A drone's winch cord, 1 mm thick, arrives nearly level from a full drum, and from up to 8° below level as it empties, and must turn straight down over a small sheave; this part holds the sheave on a load cell. Take the midpoint between the cell's two M3 threads, on its top face, as datum: the threads are 3 mm either side, the cell is 12 mm wide, and the cord has to hang 20.5 mm in front. The sheave is a grooved bearing, 13 mm outside, 11 at the root and 4 wide, with a 6.5 mm inner ring and a 4 mm bore. A plate overhead leaves 20.5 mm of height. Under the sheave lies a cord cutter, 14 mm wide: it begins 15.5 mm in front of the datum and runs on forward, and its top is 4 mm above the datum. The cord pulls with 20 N, or 60 in a hard landing with the drum full, and sometimes goes slack, when it must not leave the groove. Forty a year.

The cord's centre runs 6 mm from the sheave's axis, so for it to hang 20.5 mm in front the axle stands 14.5 mm in front of the screws. I set it 11.5 mm up. The cord then pulls 20 N down at 20.5 mm and 20 N back at 17.5 mm height. The two moments nearly cancel, and only about 60 N mm reaches the base, 100 when the drum is nearly empty, and three times the 60 in a hard landing. Printed PA12 is plenty for that, and it makes the awkward shape in one piece.

Two 3 mm cheeks carry an M4 axle. Bosses 0.3 mm high touch only the bearing's inner ring, so tightening the axle doesn't stop the sheave.

A keeper curves over the sheave with a 0.4 mm gap. The cord is 1 mm thick, so it can't climb out when slack. One mouth lets the cord in. The other lets it down, and is where the sheave goes in. A print can come out 0.2 mm off, so this mouth ends at 330° and is 13.5 mm wide for the sheave's 13; ended at 320° it would be only 13.2. In the 4.8 mm slot the bosses stand 4.2 apart for the sheave's 4, where bosses 0.4 mm high would leave no play; the axle then draws the cheeks in. The wider mouth ends the web between the cheeks 0.9 mm above the base, so the cheeks alone carry the load down. At 60 N that is 120 N mm and 60 N of thrust on a section 6 mm wide and 4 high, or 10 N/mm², and PA12 bears over 40. The base is 4 mm thick, with two 3.4 mm holes.

The part in CadQuery (millimetres):

```python
"""Sheave fork. Stands on the load cell's free end; a keeper over the sheave holds a slack cord in its groove.

The origin lies on the hanging cord's line, 209 below the cell's top face: the datum between the cell's threads
is at (20.5, 0, 209). x points back toward the drum, z up.
"""

import math
import cadquery as cq

m3_clear = 3.4
cord_d = 1
m4 = 4
shroud_gap = 0.4
sheave_d, sheave_root_d, sheave_w, sheave_ring_d = 13, 11, 4, 6.5  # U604
sheave_x, sheave_z = (sheave_root_d + cord_d) / 2, 220.5
fork_t, fork_boss, fork_r, fork_base_t = 3, 0.3, 8, 4
fork_gap = sheave_w + 0.2  # between the bosses, until the axle draws the cheeks in
fork_mouths = ((20, 85), (175, 330))  # for the cord, and for the sheave to go in
cell_from = 17
cell_w = 12
cell_h = 6
cell_z = 203
cell_end = 3.5
cell_screw_dy = 3
cell_top = cell_z + cell_h
fork_screws = [(cell_from + cell_end, s * cell_screw_dy) for s in (-1, 1)]


def polar(r, angle, side=0):
    """The point r along the ray at this angle, and side to the left of it."""
    c, s = math.cos(math.radians(angle)), math.sin(math.radians(angle))
    return r * c - side * s, r * s + side * c


def sector(radius, start, end):
    """A wedge from the origin that covers the circle of this radius between two angles."""
    return [(0, 0), *[polar(2 * radius, start + k * (end - start) / 2) for k in range(3)]]


fork_w = fork_gap + 2 * fork_boss + 2 * fork_t

axle, low, back = (sheave_x, 0, sheave_z), sheave_z - sheave_d / 2, cell_from + 0.5
keeper_r = sheave_d / 2 + shroud_gap

fork = cq.Workplane("XZ", origin=axle).circle(fork_r).extrude(fork_w / 2, both=True)
fork = fork.cut(
    cq.Workplane("XZ")
    .center(sheave_x, low - fork_r / 2)
    .rect(2 * fork_r, fork_r)
    .extrude(fork_w, both=True)
)
fork = fork.union(
    cq.Workplane("XZ")
    .polyline([
        (sheave_x, low),
        (sheave_x + fork_r, cell_top),
        (back, cell_top),
        (back, sheave_z + 2),
        (sheave_x, sheave_z + fork_r - 1),
    ])
    .close()
    .extrude(fork_w / 2, both=True)
)

slot = fork_gap / 2 + fork_boss
fork = fork.cut(cq.Workplane("XZ", origin=axle).circle(keeper_r).extrude(slot, both=True))
for mouth in fork_mouths:
    fork = fork.cut(
        cq.Workplane("XZ", origin=axle).polyline(sector(sheave_d, *mouth)).close().extrude(slot, both=True)
    )

for s in (-1, 1):
    fork = fork.union(
        cq.Workplane("XZ", origin=(sheave_x, s * fork_gap / 2, sheave_z))
        .circle(sheave_ring_d / 2 - 0.1)
        .extrude(-s * fork_boss)
    )
fork = fork.cut(cq.Workplane("XZ", origin=axle).circle(m4 / 2 + 0.15).extrude(fork_w, both=True))

fork = fork.union(
    cq.Workplane("XY", origin=(cell_from + cell_end, 0, cell_top))
    .rect(2 * cell_end + 1, cell_w + 1)
    .extrude(fork_base_t)
)
fork = fork.cut(
    cq.Workplane("XY", origin=(0, 0, cell_top))
    .pushPoints(fork_screws)
    .circle(m3_clear / 2)
    .extrude(fork_base_t)
)

result = fork
```
